Wing panels of a 3 m model aircraft are taken off for transport. One straight member a side carries the panel's bending across the joint, fixed in the panel and sliding into the centre section.

Positions run outboard along the member from the middle of the first socket bulkhead:

- socket in the centre section: 22.4 mm bore, from −3 to 148 mm, carried by 6 mm bulkheads at 0 and 133
- panel: 22.1 mm holes in 6 mm bulkheads at 190 and 330
- free space: 70 mm beyond the first bulkhead, up to where the flight batteries' leads cross, and 300 mm beyond the last

It must carry 54 N m at the joint, with a margin of at least two on yield. Students slide it in by hand on an apron, many times a season, so it must start easily and stand knocks. Weight matters, and so does cost: only four are made a year.

The bores settle the outside at 22 mm: 0.4 mm of play in the socket, and a thin glue line in the panel. That leaves material, wall and length.

A 1 mm wall has a section modulus of π/32 × (22⁴ − 20⁴) / 22 = 331 mm³. At 54 N m it sees 163 MPa. 7075-T6 yields near 480 MPa, so the margin is almost three. A solid bar would only add weight, and a carbon tube would cost more and take knocks at its end less well. Stock aluminium tube needs only to be cut to length and chamfered, which suits four a year.

The length is 336 mm, from −3 to 333 mm, so that the tube ends flush with the outer faces of the first and last bulkheads and bears over their full thickness, less the chamfer's 0.6 mm at the first. It weighs about 62 g. The end that enters the socket has a 0.6 mm chamfer, so that it finds the bore.

The model, in FreeCAD:

```python
"""Root joiner. z runs outboard from its end in the socket, which lies 3 mm inboard of the first bulkhead's middle."""

import FreeCAD as App
import Part
from FreeCAD import Vector

ROOT_JOINER = 22
JOINER_WALL = 1
JOINER_LEAD = 0.6
OVERHANG = 3
ROOT_SOCKET_AT, ROOT_JOINER_AT = (110, 243), (300, 440)  # middles of the bulkheads, along the joiner's line from the aircraft's centreline


def tube_length(a0, a1):
    return a1 - a0 + 2 * OVERHANG


d = ROOT_JOINER
wall = JOINER_WALL
length = tube_length(ROOT_SOCKET_AT[0], ROOT_JOINER_AT[1])
lead_in = JOINER_LEAD

piece = Part.makeCylinder(d / 2, length)
if lead_in:
    piece = piece.makeChamfer(lead_in, [e for e in piece.Edges if e.BoundBox.ZMax < 0.01])
piece = piece.cut(Part.makeCylinder(d / 2 - wall, length))

result = piece
Part.show(result)
```
